If its control fails, a robot's waist must be stopped by metal. You design the moving half, under the rear of the turning shoulder, an aluminium casting. Datum: the waist axis and the shoulder's flat underside, z down.

The fixed half, at the front, is a lug 10 mm wide with parallel sides, from radius 69 to 85 and z 1 to 19. The corners of its mounting plate reach radius 72.4. Travel is ±170°; a cushion should touch at 170.5° and metal at 172.3°.

The cushion is a collar 10 mm high, from radius 73 to 85, with walls of 1.5 mm and striking pads of 4.5 mm. It slips over your piece from below. The shoulder has metal from radius 57 to 88 and 27 mm to either side, and can be cut and threaded there. A full-speed hit carries 20 J; the motor adds 154 N m. 200 a year.

The blow sets everything. Even if 20 J were spread over the cushion's whole travel of 2.5 mm, the mean force would be 8 kN, and the motor adds 2. The dog is therefore milled from 42CrMo4 bar and blackened.

Its sole, 24 × 46 × 5 mm, is let into a pocket in the shoulder. The pocket's walls take the blow, and two countersunk M6 screws hold the dog up and keep it from tipping.

Below the sole stands a foot 5.5 mm high and about 11 mm wide. It is the metal that bears at 172.3°. With 10 kN acting 3.3 mm from its root, the 12 × 11 mm section sees about 140 MPa in bending. A real hit can be harder, so the dog is inspected after one.

A narrower post, 10 mm high and about 7 mm wide, carries the collar. The foot's ends are parallel to the fixed lug's sides when they meet, so they strike flat. It starts at radius 73 and passes the mounting plate by 0.6 mm.

The model, in FreeCAD:

```python
"""Stop dog. The lug under the back of the shoulder; its sole is let into the shoulder's underside.
The origin lies on the waist axis (J1), level with that underside. x points to the rear and z down, so UP in this program is toward the floor."""

import math
import FreeCAD as App
import Part
from FreeCAD import Vector

UP = Vector(0, 0, 1)
CLEAR = {6: 6.6}
SUNK_HEAD = 2.24  # ISO 10642, times the thread


def polar(r, angle, x=0, y=0):
    return x + r * math.cos(math.radians(angle)), y + r * math.sin(math.radians(angle))


def sector(inner, outer, half, r, back, z):
    """A face at height z: a sector of a ring with rounded corners, `half` degrees to either side of +x. Its ends stand `back` from the two angles."""
    a = half - math.degrees(math.asin((r + back) / (outer - r)))
    b = half - math.degrees(math.asin((r + back) / (inner + r)))
    far, near = polar(outer - r, a), polar(inner + r, b)
    side = [
        polar(outer, a),
        polar(r, (a + half + 90) / 2, *far),
        polar(r, half + 90, *far),
        polar(r, half + 90, *near),
        polar(r, (half + 90 + b + 180) / 2, *near),
        polar(inner, b),
    ]
    p = [Vector(x, y, z) for x, y in side]
    q = [Vector(x, -y, z) for x, y in side]
    edges = [
        Part.Arc(q[0], Vector(outer, 0, z), p[0]).toShape(),
        Part.Arc(p[0], p[1], p[2]).toShape(),
        Part.LineSegment(p[2], p[3]).toShape(),
        Part.Arc(p[3], p[4], p[5]).toShape(),
        Part.Arc(p[5], Vector(inner, 0, z), q[5]).toShape(),
        Part.Arc(q[5], q[4], q[3]).toShape(),
        Part.LineSegment(q[3], q[2]).toShape(),
        Part.Arc(q[2], q[1], q[0]).toShape(),
    ]
    return Part.Face(Part.Wire(edges))


OVERRUN = 0.5  # from the ends of the ranges of J1 to J3 to their buffers
# The collar's ends lie `half` degrees to either side, less `back`.
# Its pads give by `give` degrees, and then the lug's foot bears.
inner, outer, half, pad, give, back = 73, 85, 10 - OVERRUN, 4.5, 1.8, 5
STOP_FOOT, STOP_CORNER = 5.5, 2
BUFFER_HIGH = 10
BUFFER_WALL = 1.5
DOG, DOG_THICK, DOG_SPOTS = (61, outer, 23, 5), 5, [(69, -15.5), (69, 15.5)]  # the stop dog's sole: from and to, half width, corner

x0, x1, half_width, corner = DOG
sole = Part.makeBox(x1 - x0, 2 * half_width, DOG_THICK, Vector(x0, -half_width, -DOG_THICK))
uprights = [e for e in sole.Edges if abs(e.CenterOfMass.z + DOG_THICK / 2) < 0.01]
sole = sole.makeFillet(corner, uprights)

foot = sector(inner, outer, half - give, STOP_CORNER, back, 0).extrude(UP * STOP_FOOT)
post = sector(inner + BUFFER_WALL, outer - BUFFER_WALL, half, BUFFER_WALL, back + pad, STOP_FOOT).extrude(UP * BUFFER_HIGH)
dog = sole.multiFuse([foot, post]).removeSplitter()

d, top = CLEAR[6], SUNK_HEAD * 6
sunk = (top - d) / 2
for x, y in DOG_SPOTS:
    hole = Part.makeCylinder(d / 2, DOG_THICK + 1 - sunk, Vector(x, y, -DOG_THICK - 1))
    countersink = Part.makeCone(d / 2, top / 2 + 0.6, sunk + 0.6, Vector(x, y, -sunk))
    dog = dog.cut(hole.fuse(countersink))

result = dog
Part.show(result)
```
